Each driven front wheel of a 2-tonne laden glass lifter needs a link to its axle shaft. From the shaft's shoulder outwards there are 41 mm of 30 mm diameter with an 8 × 7 mm parallel key, 36 mm long, and then an M20 thread with a nut and a 37 mm washer. The wheel's 6 mm disc has a 60.3 mm bore and five 13.5 mm holes on a 100 mm circle for M12 × 20 bolts, put in from outside; its inner face must lie 23 mm from the shoulder. The shaft gives 110 N m, with peaks of 330 N m, and a wheel carries about 7.7 kN with the load central. Wheels are changed on wet and gritty sites. With two on a machine, 300 are made a year.

Torque comes in through a key and leaves through five bolts, so the part is a keyed sleeve with a flange, turned from C45 in two chuckings and zinc plated against wet grit.

The sleeve is 42 mm long, 1 mm more than the plain shaft, so that the washer clamps the hub against the shoulder and not against the end of the shaft. Its 60 mm body centres the wheel disc, and leaves 11.7 mm of steel above the keyway.

The 130 mm flange runs from 9 to 23 mm from the shoulder, which puts the wheel where it belongs. Its 14 mm take the full thread of an M12 × 20 bolt behind the 6 mm disc. Tapping the flange means that a wheel comes off with one spanner.

At the peak the key carries 330 N m / 15 mm = 22 kN. On 28 × 3 mm of flank in the hub that is 262 MPa, high but brief; at the rated torque it is 87 MPa.

CAD program (build123d, mm):

```python
"""Wheel hub."""

import math
from build123d import *

KEY_W, KEY_H, KEY_DEPTH, KEY_PLAY, KEYED = 8, 7, 4, 0.3, 30  # DIN 6885 key on a 30 mm shaft
HUB_LENGTH = 42
HUB_BODY = 60
HUB_FLANGE = (130, 9, 23)
WHEEL_CIRCLE = 100
WHEEL_BOLTS = 5
Z = Vector(0, 0, 1)


def polar(radius, angle, centre=(0, 0)):
    return centre[0] + radius * math.cos(math.radians(angle)), centre[1] + radius * math.sin(math.radians(angle))


def ring_of(diameter, count, start=0):
    return [polar(diameter / 2, start + 360 * k / count) for k in range(count)]


def block(x, y, z, radius=0, mode=Mode.ADD):
    """A box between these limits, with its upright edges rounded."""
    with BuildSketch(Plane((sum(x) / 2, sum(y) / 2, z[0]))) as base:
        Rectangle(x[1] - x[0], y[1] - y[0])
        if radius:
            fillet(base.vertices(), radius)
    extrude(base.sketch, z[1] - z[0], mode=mode)


def rod(diameter, start, along, length, mode=Mode.ADD):
    with BuildSketch(Plane(start, z_dir=along)) as section:
        Circle(diameter / 2)
    extrude(section.sketch, length, mode=mode)


def drill(diameter, start, along, depth):
    rod(diameter, start, along, depth, Mode.SUBTRACT)


def turned(*profile):
    """Revolves a half section of (diameter, z) corners about Z."""
    with BuildSketch(Plane.XZ) as section:
        Polygon(*[(d / 2, z) for d, z in profile], align=None)
    revolve(section.sketch, Axis.Z)


def keyway(z0, z1):
    block((0, KEYED / 2 + KEY_H - KEY_DEPTH + KEY_PLAY), (-KEY_W / 2, KEY_W / 2), (z0, z1), mode=Mode.SUBTRACT)


flange, near, far = HUB_FLANGE
with BuildPart() as part:
    turned((KEYED + 1, 0), (HUB_BODY - 2, 0), (HUB_BODY, 1), (HUB_BODY, near), (flange - 2, near), (flange, near + 1), (flange, far - 1), (flange - 2, far), (HUB_BODY, far),
           (HUB_BODY, HUB_LENGTH - 1), (HUB_BODY - 2, HUB_LENGTH), (KEYED + 1, HUB_LENGTH), (KEYED, HUB_LENGTH - 0.5), (KEYED, 0.5))
    for place in ring_of(WHEEL_CIRCLE, WHEEL_BOLTS):
        drill(12, (*place, near), Z, far - near)
    keyway(0, HUB_LENGTH)

result = part.part
```
